Inside an engine's crankcase a governor sleeve rises 3.4 mm; outside, an arm must turn with it by 14 degrees. This shaft links the two.

Measure x along the shaft's axis from the plane that holds the sleeve's axis. The sleeve's axis is upright and passes 14 mm to one side of the shaft's. Its tip, at rest, touches the shaft's inner end 2.95 mm below the shaft's axis and pushes with up to 13 N.

The wall holds a bush with a 6 mm bore from x = 9.8 to 39.8 mm. A push-on clip 0.5 mm thick runs against the bush's inner end. The arm is 1.9 mm thick, starts at 40.1 mm and has a 3.62 × 6.1 mm hole. An M6 flange nut, 6 mm high, holds it at 3 N m. The arm must stand square to the inner end. A fuel tank stands at 51 mm. Yearly number: 200,000.

A bent rod does the whole job in one piece: shaft, and finger over the sleeve. Mild steel S235 bends easily, and the load is small. The rod is 5.9 mm thick, so it turns in the 6 mm bush with 0.1 mm play.

The finger leaves at a right angle and is 22 mm long from the shaft's axis, 8 mm past the sleeve's. The bend's radius is also 8 mm. It ends about 1 mm before the clip, which needs straight rod.

The outer end is threaded M6 and stops at 49 mm, short of the tank. Two flats, 3.5 mm apart, start where the arm sits. They are milled and then ground after bending, because they set the arm's angle to the finger. The round rod behind them leaves two shoulders, and the nut clamps the arm against these instead of the bush.

The model, in CadQuery:

```python
"""Governor shaft.

Here x starts at the crankshaft's axis, so the sleeve's axis lies at x = GOVERNOR[0], 59.4 mm. The shaft's axis is y = z = 0, and z is up.
"""

from math import cos, radians, sin
import cadquery as cq


def polar(r, angle, centre=(0, 0)):
    return centre[0] + r * cos(radians(angle)), centre[1] + r * sin(radians(angle))


MODULE = 1.5
CRANK_TEETH = 26
CAM_TEETH = 52
GOVERNOR_TEETH = 28
CAM_ANGLE, GOVERNOR_ANGLE = -27, 83
CAM = polar(MODULE * (CRANK_TEETH + CAM_TEETH) / 2, CAM_ANGLE)
GOVERNOR = polar(MODULE * (CAM_TEETH + GOVERNOR_TEETH) / 2, GOVERNOR_ANGLE, CAM)
ARM_X = 99.5
ARM_FLATS = 3.5

CROSS_D, CROSS_FINGER, CROSS_END, CROSS_BEND = 5.9, 22, 108.5, 8

path = (
    cq.Workplane("XY")
    .moveTo(CROSS_END, 0)
    .lineTo(GOVERNOR[0] + CROSS_BEND, 0)
    .tangentArcPoint((GOVERNOR[0], -CROSS_BEND), relative=False)
    .lineTo(GOVERNOR[0], -CROSS_FINGER)
)
shaft = cq.Workplane("YZ", origin=(CROSS_END, 0, 0)).circle(CROSS_D / 2).sweep(path)

# ground flats that set the arm square to the finger; their shoulders take the nut's 3 N m
flats = (
    cq.Workplane("XY")
    .pushPoints([((ARM_X + CROSS_END) / 2, side * (ARM_FLATS / 2 + 1)) for side in (-1, 1)])
    .rect(CROSS_END - ARM_X, 2)
    .extrude(4, both=True)
)

result = shaft.cut(flats)
```
